On each side of a pallet truck's tiller head a thumb lever sets speed and direction. Left and right are the same piece, 400 a year.

The lever goes on a steel shaft, 8 mm square, which stands out 25 mm from the lever's inner face and has an M4 thread in its end. The shaft turns 25° each way and springs back to the middle. A hand loop's upper side runs 33 mm below the shaft's axis, and thumbs reach the lever from there, often in gloves.

It must be easy to see, and must survive knocks against racking and rough handling by people who don't own the truck.

Thumbs need length fore and aft, so the wing is an ellipse of 66 x 17.5 at its root, narrowing to 42 x 14.5 at 60 mm out. At 25° its root dips 16 mm below the axis, well clear of the hand loop.

Glass-filled PA6 stands the knocks, and red makes it visible. All openings run along the shaft and the outside tapers outward, so a plain two-part mould without slides will do, which 400 a year can pay for.

Pockets leave walls of 2.5 mm, at the thinnest 2 mm. Between them a solid core holds the square socket, 25 deep. It is 8.5 wide at the mouth and about 8.1 at the bottom: the draft that the mould needs also brings the socket close to the shaft at its end.

An M4 screw goes in from outside through a deep well, and its head seats at half the wing's length, out of the thumb's way.

The part in build123d (millimetres):

```python
"""Throttle wing."""

from build123d import *

UP = (0, 0, 1)
RIGHT = (1, 0, 0)
BACK = (0, 1, 0)
ON = (Align.CENTER, Align.CENTER, Align.MIN)
CLEAR = {3: 3.4, 4: 4.5, 5: 5.5, 6: 6.6, 8: 9, 10: 11, 12: 13.5}  # clearance holes
WING_ROWS, WING_SEAT = ((0, 66, 17.5), (25, 63, 16.5), (45, 55, 15.5), (60, 42, 14.5)), 30  # from the inner face: length, thickness


def at(x, y, z, way=UP, across=None):
    """The place whose z axis points along way."""
    return Plane((x, y, z), x_dir=across or (BACK if abs(Vector(way).X) > 0.9 else RIGHT), z_dir=way).location


def outline(*corners):
    """A face through (x, y) corners; a third number rounds that corner."""
    with BuildSketch() as sketch:
        Polygon(*[c[:2] for c in corners], align=None)
        for c in corners:
            if len(c) > 2 and c[2]:
                fillet(sketch.vertices().sort_by_distance((c[0], c[1], 0))[0], c[2])
    return sketch.sketch


def both_halves(*corners):
    """The outline whose right half is given."""
    return outline(*corners, *[(-c[0], *c[1:]) for c in reversed(corners) if c[0]])


def bores(d, depth, *places):
    """Flat-bottomed holes, each from its place inward."""
    with Locations(*places):
        Cylinder(d / 2, depth, align=(Align.CENTER, Align.CENTER, Align.MAX), mode=Mode.SUBTRACT)


def wing_body(wall):
    """Along z from its inner face."""
    with BuildPart() as body:
        for z, long, wide in WING_ROWS:
            with BuildSketch(Plane.XY.offset(min(z, WING_ROWS[-1][0] - wall))):
                Ellipse(long / 2 - wall, wide / 2 - wall)
        loft()
        if wall:
            extrude(Plane.XZ * both_halves((6.3, 0), (7.3, WING_ROWS[-1][0])), 20, both=True, mode=Mode.SUBTRACT)
        else:
            with Locations((0, 0, WING_SEAT)):
                Cone(3.9, 4.3, 35, align=ON, mode=Mode.SUBTRACT)
    return body.part


outside, pockets = wing_body(0), wing_body(2.5)
with BuildPart() as wing:
    add(outside)
    add(pockets, mode=Mode.SUBTRACT)
    with BuildSketch():
        Rectangle(8.5, 8.5)  # on the shaft's square of 8
    extrude(amount=25, taper=0.5, mode=Mode.SUBTRACT)
    bores(CLEAR[4], 6, at(0, 0, WING_SEAT))

result = wing.part
```
